Curved hull plates rest on four stacks while an induction coil heats them from above. Each stack ends in a wedge with a sole of 390 x 260 mm. Between wedge and steel floor plate we need packing, and the crew wants a single size of it.

Measured from the floor plate, the hull plate touches two of the wedges at 301 mm and the other two at 397 mm. A wedge can make up anything from about 30 to 130 mm at that point. Each stack carries around 1 kN. The packing must not heat up in the coil's stray field, must not scratch the plate if it is dropped, and is carried by hand: 15 kg at the most. Thirty pieces a year.

Steel packing of this size would weigh over 140 kg and would warm up in the stray field. Oak does neither: a block of 390 x 260 x 180 mm is 0.018 m³, or about 13 kg.

The height comes from the two stacks. One block of 180 mm under the 301 mm contact leaves 121 mm for the wedge; two blocks under the 397 mm contact leave 37 mm. Both lie within what a wedge can make up, so a single size serves all four stacks, with six blocks in a set.

Length and width match the wedge's sole, so the load passes down through the whole stack. At 1 kN the pressure is only 0.01 MPa. The blocks are sawn from a baulk, with no holes or handles to weaken them, and painted against the wet.

CAD program (CadQuery, mm):

```python
"""Timber block."""

import cadquery as cq

TIMBER = (390, 260, 180)

result = cq.Workplane("XY").box(*TIMBER, centered=(True, True, False))
```
